This wall closes a satellite's box body, 1,700 by 1,250, and carries equipment at 6 g lengthwise and 2 g across; one is made. From centreline and aft face, deck edges have M6 threads at 7.5 and 1,242.5, x ±60 to ±780 every 120, the front also at ±360 and ±480; side walls have M4 at x ±846, 85 to 1,165 every 120. Further M6 patterns: batteries (248; 330, 655, 980) 410 x 266; 34 kg power unit (150, 640) 620 x 356; receiver (−450, 640) 280 x 176; torquer (0, 1,060) 880 x 36; antennas (−410 and −155, 170), each held by one screw from inside; magnetometers (−75; 440, 780) 150 lengthwise. Shields need M5 at (−62 and 418, 52) and (752; 185, 665, 1,145). Cable holes: 50 at (538; 330, 655, 980), 20 at (−200; 440, 780) and (0, 430), 12 at (−410 and −155, 189). Two aluminium box ribs, 40 wide, 120 deep, 4 in the wall and 1,590 long, are glued across the inner face at 390 and 890.

With equipment on both faces, the wall is mostly a mounting plate. I choose solid 6061, 8 thick: units screw straight into it, with 7 mm of thread engaged for an M6, and no inserts have to be potted. The 34 kg power unit pushes along the wall with 2 kN at 6 g, 500 N a foot, which a tightened M6 holds by friction. Against the 2 g across, 8 mm alone would be too limp: with some 175 kg of plate and equipment it would swing at about 10 Hz. The two glued ribs lift that to about 40 Hz.

The plate is 1,700 by 1,270, so it stands 10 past the decks at each end and covers the side walls' top edges. Screws to decks, side walls and antennas pass through clearance holes. The front row's extra four holes halve the pitch there to 60.

The power unit's four holes stand 15 forward of the brief's place, round (150, 655). At (150, 640) one of them would fall at (460, 462), 7.1 from the aft battery's thread at (453, 463), which leaves 1.1 of metal between two M6 threads; now they stand at least 15.6 from any other thread. I ask the designer of the equipment layout to move the unit and its cables 15 forward with them; it still clears the forward rib by 25.

A sandwich panel would be lighter, but for one wall it would need an insert at every one of these holes. Laser cutting gives the outline and large openings, a drilling jig the rest, and white paint finishes it.

The part in FreeCAD (millimetres):

```python
"""Top wall. y = 0 is the body's aft face and forward is -y, so the brief's distances from that face are negative here; z = 0 is the wall's inner face."""

import FreeCAD as App
import Part
from FreeCAD import Vector

CLEARANCE = {3: 3.4, 4: 4.5, 5: 5.5, 6: 6.6, 8: 9, 10: 11}
CABLE_WAY, LEAD_WAY = 50, 12
HALF_W, BUS_L, WALL, DECK, LIP = 850, 1250, 8, 15, 10
INNER_W = HALF_W - WALL
WALL_PITCH = 120
PIPE_WAY = 20
BATTERY_X, BATTERY_YS, BATTERY = 248, (-330, -655, -980), (390, 290, 150)
POWER_UNIT, RADIO = (600, 380, 220), (260, 200, 100)
TORQUER = (860, 60, 60)
MAGNETOMETER = (130, 80, 45)


def grid(xs, ys):
    return [Vector(x, y, 0) for x in xs for y in ys]


def both(size):
    return -size, size


BATTERIES = grid([BATTERY_X], BATTERY_YS)
BATTERY_WAY_X = BATTERY_X + 290
HEATER_WAY = (0, -430)
SENSOR_WAY_X = -200
AFT_SHIELD_AT = Vector(178, -20, 0)
SIDE_SHIELD_AT = Vector(490, -665, 0)
ANTENNAS, MAGNETOMETERS = grid((-410, -155), [-170]), grid([-75], (-440, -780))
WALL_UNITS = [  # piece, size, place
    ("Power unit", POWER_UNIT, Vector(150, -655, 0)),  # the power unit stands 15 forward of the brief's place, clear of the aft battery's thread
    ("Navigation receiver", RADIO, Vector(-450, -640, 0)),
    ("Torquer", TORQUER, Vector(0, -1060, 0)),
]


def on(places, spots):
    return [place + spot for place in places for spot in spots]


def feet(size):
    """The four screws of a bought box."""
    return grid(both(size[0] / 2 + 10), both(size[1] / 2 - 12))


DECK_YS = (-DECK / 2, DECK / 2 - BUS_L)
WALL_XS, WALL_YS = ([middle + WALL_PITCH * (k - (count - 1) / 2) for k in range(count)] for middle, count in ((0, 14), (-BUS_L / 2, 10)))
BAY_XS = (-480, -360, 360, 480)  # halve the pitch where top and bottom wall hang on the lidar's bay
WALL_SCREWS = grid(WALL_XS, DECK_YS) + grid(BAY_XS, DECK_YS[1:])  # friction takes their shear
EDGE_SCREWS = grid(both(INNER_W + WALL / 2), WALL_YS)
SHIELD_SCREWS = grid(both(240), [-32])
SIDE_SHIELD_SCREWS = grid([262], (-480, 0, 480))
ANTENNA_WAY = -19  # y of the lead's way
SENSOR_SCREWS = grid([0], both(MAGNETOMETER[0] / 2 + 10))


def hole(d, seats):
    """Cutters right through the wall."""
    return [Part.makeCylinder(d / 2, WALL + 2, Vector(spot.x, spot.y, -1)) for spot in seats]


# clearance where the wall is clamped, thread where it holds other pieces
holes = hole(CLEARANCE[6], WALL_SCREWS + ANTENNAS)
holes += hole(CLEARANCE[4], EDGE_SCREWS)
for _, size, place in WALL_UNITS:
    holes += hole(6, on([place], feet(size)))
holes += hole(6, on(BATTERIES, feet(BATTERY)))
holes += hole(5, on([AFT_SHIELD_AT], SHIELD_SCREWS) + on([SIDE_SHIELD_AT], SIDE_SHIELD_SCREWS))
holes += hole(6, on(MAGNETOMETERS, SENSOR_SCREWS))

# ways for cables, pipes and leads
holes += hole(CABLE_WAY, grid([BATTERY_WAY_X], BATTERY_YS))
holes += hole(PIPE_WAY, [Vector(SENSOR_WAY_X, at.y, 0) for at in MAGNETOMETERS])
holes += hole(LEAD_WAY, on(ANTENNAS, [Vector(0, ANTENNA_WAY, 0)]))
holes += hole(PIPE_WAY, [Vector(*HEATER_WAY, 0)])

wall = Part.makeBox(2 * HALF_W, BUS_L + 2 * LIP, WALL, Vector(-HALF_W, -BUS_L - LIP, 0))
result = wall.cut(holes)
Part.show(result)
```
